Job: carry an actuator's push and pull from the nut inside to the eye outside, through a wiped seal, in rain and at −25 to 65 °C.

Measure from the seat in the nut. The nut has an M28×1 thread, 13 mm deep, in front of that seat. The eye's shoulder lies at 242.5 mm. The eye has a 24.5 mm shank that reaches 22 mm back into the rod, with a round-bottomed groove, 21.2 mm across at its floor, centred 6 mm behind the shoulder, and an O-ring further in that seals in a 24.6 mm bore. The eye must neither pull out nor turn.

The screw's tip, with washers 23 mm across, travels inside the rod, up to 172.5 mm from the seat. Outside run a plain bush with a 28.6 mm bore and a lip seal for the same size. The load is 2,250 N moving and 11,350 N at rest, either way.

The outside is fixed by the bush: 28.55 mm leaves 0.05 mm to slide. Inside, a 24 mm bore lets the 23 mm washer pass. That makes the rod a tube, and 304 stainless resists the rain where a plated surface could wear at the seal. It is turned from tube stock, then ground and polished.

In a pull, the weakest section is the root of the M28×1 thread: 11,350 / 111 mm² = 103 MPa. In a push it is the front end face, where chamfers leave 81 mm² against the eye's shoulder: 140 MPa.

At the front the bore opens to 24.6 mm for 23 mm, enough for the whole shank, with a lead-in for the O-ring. The wall there is just under 2 mm, thin enough to roll. Once the eye is in place, a roller of 4.4 mm radius presses a 1.7 mm deep groove, 6 mm from the end, into the groove of the shank. Stakes around the end resist turning. The joint's strength in a pull has to be tested.

The part in build123d (millimetres):

```python
"""Rod."""

from build123d import *

STROKE = 150
PIN_SPAN = STROKE + 236.6
LEAD_IN = 0.5
NOSE_H = 30
ROD_D = 28.55
ROD_BORE = 24
ROD_SOCKET = 24.6
ROD_THREAD = 28
ROD_THREAD_L = 12
CRIMP_R, CRIMP_DEPTH, CRIMP_FROM_END, STAKE_FROM_END = 4.4, 1.7, 6, 10
HEAD_HOLE = 9.6
SHANK_L = 22
BUFFER_L = 8
NUT_ACME_L = 28
Z_HOUSING = 68.5
Z_NUT = Z_HOUSING + NOSE_H + BUFFER_L
Z_ROD = Z_NUT + NUT_ACME_L
ROD_L = PIN_SPAN - HEAD_HOLE - Z_ROD


def section(*points):
    """A face through (radius, z) points, to be revolved about z."""
    with BuildSketch(Plane.XZ) as sketch:
        Polygon(*points, align=None)
    return sketch.sketch


def discs(d, places=((0, 0),), z=0):
    """Circles on the level z."""
    with BuildSketch(Plane.XY.offset(z)) as sketch:
        with Locations(*places):
            Circle(d / 2)
    return sketch.sketch


def crimp(grow):
    """The path of the roller that closes the rod onto the eye's shank, with z = 0 at the rod's end."""
    with BuildPart() as roller:
        with Locations((0, 0, -CRIMP_FROM_END)):
            Torus(ROD_D / 2 - CRIMP_DEPTH + CRIMP_R, CRIMP_R + grow)
    return roller.part


def rod_tube():
    """The rod before it is closed onto the eye's shank."""
    bore, socket, thread, r = ROD_BORE / 2, ROD_SOCKET / 2, ROD_THREAD / 2, ROD_D / 2
    with BuildPart() as tube:
        revolve(section((bore, 0), (thread - 0.6, 0), (thread, 0.6), (thread, ROD_THREAD_L + 2), (r, ROD_THREAD_L + 3), (r, ROD_L - 0.5), (r - 0.5, ROD_L),
                        (socket + LEAD_IN, ROD_L), (socket, ROD_L - 2 * LEAD_IN), (socket, ROD_L - SHANK_L - 1), (bore, ROD_L - SHANK_L - 2)), Axis.Z)
    return tube.part


bore, r = ROD_SOCKET / 2, ROD_D / 2
with BuildPart() as rod:
    add(Pos(0, 0, ROD_L) * crimp(r - bore))
    extrude(discs(ROD_D - 1), ROD_L, mode=Mode.INTERSECT)
    add(rod_tube())
    add(Pos(0, 0, ROD_L) * crimp(0), mode=Mode.SUBTRACT)
    with Locations((0, 0, ROD_L - STAKE_FROM_END)), PolarLocations(r + 0.5, 4):  # stakes
        Cylinder(1.1, 4, mode=Mode.SUBTRACT)
    with Locations((0, 0, ROD_L - CRIMP_FROM_END)), PolarLocations(r - CRIMP_DEPTH + 0.5, 4, 45):  # smaller ones in the groove
        Cylinder(0.8, 2.5, mode=Mode.SUBTRACT)

result = rod.part
```
